On the right of our sweeper, the hopper's pivot pin sticks out through the tipping lid. I need a fixed cover over its end that also holds the angle sensor. Take the pivot's axis as zero; distances outward are from the machine's centre plane.

The 20 mm pin ends at 400 mm and carries a magnet 15 mm across and 4 mm thick, which turns. The sensor is 32 × 32 × 8 mm and sits centred on the axis with its back 5 to 7 mm from the magnet. Its 3 mm lead has to get inside the body unseen.

The lid sweeps past behind, up to 392 mm out. Only the fixed side panel can carry the cover: 4 mm plastic, curved, 387 to 395 mm out, free from 45 to 130 mm ahead of the axis and 70 to 115 mm below it. Rain, sun and jet washing; 60 a year.

The cover must hang on a panel some 130 mm from the pin it covers, so it becomes an arm: a foot on the panel and a head over the axis.

Pockets on both faces, a hidden lead channel and a foot that follows a curved skin would need a costly mould. Printed in PA12 powder and painted, they cost nothing extra at 60 a year.

The arm is 22 mm thick, from 396 to 418 mm out, which keeps it about 4 mm off the sweeping lid. Only the foot reaches further in, shaped to the panel. Two tapping screws come through the panel from inside, so none shows.

The head is 80 mm wide. A 24 mm pocket, 9.5 mm deep, clears the magnet from behind by 1.5 mm. The sensor drops into an 8 mm deep pocket in front, its back at 410 mm, 6 mm from the magnet. A bead of glue all round holds it there and keeps the wash out. A 6 mm channel takes the lead down inside the arm to the foot; under it the 4.5 mm floor between sensor and pin thins to 1.1 mm. With a pin's pocket 10 mm deep it would thin to 0.6 mm, which is too thin to print reliably in powder.

CAD program (build123d, mm):

```python
"""Right arm cover, built as the left one and then mirrored.

x: to the machine's left from its centre plane, y: to the rear, z: up; the pivot's axis lies at y = 1090, z = 878.
"""

import functools
import math
from build123d import *

BODY_HALF, BODY_TOP, BODY_WAIST, BODY_KEEL = 410, 1046, 500, 325
BODY_FRONT, BODY_WIDEST, BODY_REAR = -536, 380, 1200
FACE_LEAN, ROOF_FALL = 132, 55
SIDE_FULL, ROOF_FULL, KEEL_FULL, FRONT_FULL, REAR_FULL = (0.25, 6.5), (0.05, 9), (0.1, 6), (0.33, 5.5), (0.33, 17)
ARM_X, ARM_T, ARM_FOOT, ARM_R, ARM_SCREWS, ARM_WAY = 396, 22, (975, 772), 42, [(982, 779), (1004, 796)], (1022, 782)
ANGLE_SENSOR = (32, 32, 8)
PIVOT = (1090, 878)
CLEAR = {3: 3.4, 4: 4.5, 5: 5.5, 6: 6.6, 8: 9, 10: 11, 12: 13.5, 16: 16.5, 20: 21}
TAPPING_PILOT = 3.4
HANG = (Align.CENTER, Align.CENTER, Align.MAX)


def polar(radius, angle, centre=(0, 0)):
    return centre[0] + radius * math.cos(math.radians(angle)), centre[1] + radius * math.sin(math.radians(angle))


def spot(origin, way=(0, 0, 1), across=None):
    """A place whose z points along way, and whose x along across."""
    return Plane(origin, x_dir=across, z_dir=way).location


def rounded(corners, radius=0):
    """The face inside an outline; radius is for the corners that name none."""
    with BuildSketch() as face:
        with BuildLine():
            FilletPolyline([c[:2] for c in corners], radius=[c[2] if len(c) > 2 else radius for c in corners], close=True)
        make_face()
    return face.sketch


def drill(diameter, depth, places):
    """Inside a BuildPart: holes that go down the z of each place."""
    with Locations(*places):
        Cylinder(diameter / 2, depth, align=HANG, mode=Mode.SUBTRACT)


def fullness(t, crown, power):
    return crown * t * t + (1 - crown) * t**power


def body_level(x, y, z):
    """0 in the middle of the body, 1 on its skin."""
    aft = max(y - BODY_WIDEST, 0) / (BODY_REAR - BODY_WIDEST)
    up = max(z - BODY_WAIST, 0) / (BODY_TOP - ROOF_FALL * aft**2 - BODY_WAIST)
    down = max(BODY_WAIST - z, 0) / (BODY_WAIST - BODY_KEEL)
    fore = max(BODY_WIDEST - y, 0) / (BODY_WIDEST - BODY_FRONT - FACE_LEAN * min(up, 1.3) ** 2)
    return fullness(abs(x) / BODY_HALF, *SIDE_FULL) + fullness(up, *ROOF_FULL) + fullness(down, *KEEL_FULL) + fullness(fore, *FRONT_FULL) + fullness(aft, *REAR_FULL)


def outward(point, level=body_level):
    x, y, z = point
    slope = (level(x + 0.01, y, z) - level(x - 0.01, y, z), level(x, y + 0.01, z) - level(x, y - 0.01, z), level(x, y, z + 0.01) - level(x, y, z - 0.01))
    return [s / (math.hypot(*slope) or 1) for s in slope]


def on_skin(start, way, depth=0, level=body_level):
    """Where a line from inside the body meets the skin, or the face that lies so deep under it."""
    near, far = 0, 1000
    for _ in range(24):
        run = (near + far) / 2
        point = [s + run * w for s, w in zip(start, way)]
        probe = [p + depth * n for p, n in zip(point, outward(point, level))] if depth else point
        near, far = (run, far) if level(*probe) < 1 else (near, run)
    return Vector(point)


def skin_spot(start, way, depth=0):
    """The place on the skin whose z points out, or so deep under it."""
    point = on_skin(start, way)
    normal = Vector(outward(point))
    return spot(point - normal * depth, normal)


def under(grid, inward):
    """The solid behind a grid of points on the skin."""
    return Solid.extrude(Face.make_surface_from_array_of_points(grid, tol=0.03, min_deg=3, max_deg=3), inward)


@functools.cache
def side_skin(depth):
    heights, stations = (*range(360, 470, 13), *range(480, 871, 30)), (*range(-130, 1000, 56), *range(1010, 1131, 15))
    return under([[on_skin((0, y, z), (1, 0, 0), depth) for z in heights] for y in stations], (-200, 0, 0))


def arm_spots(side, depth):
    return [skin_spot((0, y, z), (side, 0, 0), depth) for y, z in (*ARM_SCREWS, ARM_WAY)]


@functools.cache
def make_left_arm_cover():
    lean = math.degrees(math.atan2(PIVOT[1] - ARM_FOOT[1], PIVOT[0] - ARM_FOOT[0]))
    head = [(*polar(ARM_R * math.sqrt(2), lean + turn, PIVOT), ARM_R - 2) for turn in (-45, 45)]
    with BuildPart() as part:
        with BuildSketch(Plane.YZ.offset(ARM_X)):
            add(rounded([*head, (ARM_FOOT[0] - 40, ARM_FOOT[1] - 8, 8), (ARM_FOOT[0] + 40, ARM_FOOT[1] - 20, 30)]))
        extrude(amount=ARM_T, dir=(1, 0, 0))
        fillet(part.faces().sort_by(Axis.X)[-1].edges(), 7)
        with BuildSketch(Plane.YZ.offset(ARM_X)):
            add(rounded([(962, 768), (1028, 768), (1040, 806), (996, 806)], 6))
        extrude(amount=25, dir=(-1, 0, 0))
        add(side_skin(0), mode=Mode.SUBTRACT)
        drill(24, 9.5, [spot((ARM_X, *PIVOT), (-1, 0, 0))])  # leaves a floor of 1.1 under the lead's channel
        with Locations(spot((ARM_X + ARM_T, *PIVOT), (1, 0, 0), (0, 1, 0))):
            Box(ANGLE_SENSOR[0] + 0.4, ANGLE_SENSOR[1] + 0.4, 2 * ANGLE_SENSOR[2], mode=Mode.SUBTRACT)
        spots = [p * Rot(180, 0, 0) for p in arm_spots(1, 2)]
        drill(TAPPING_PILOT, 14, spots[:2])
        drill(CLEAR[4], 26, spots[2:])
        lead = Vector(ARM_X + ARM_T - 8, *PIVOT) - Vector(ARM_X + 10, *ARM_WAY)
        drill(6, lead.length + 2, [spot((ARM_X + ARM_T - 8, *PIVOT), lead)])
    return part.part


piece = make_left_arm_cover()

with BuildPart() as part:
    add(piece)
    mirror(about=Plane.YZ, mode=Mode.REPLACE)

result = part.part
```
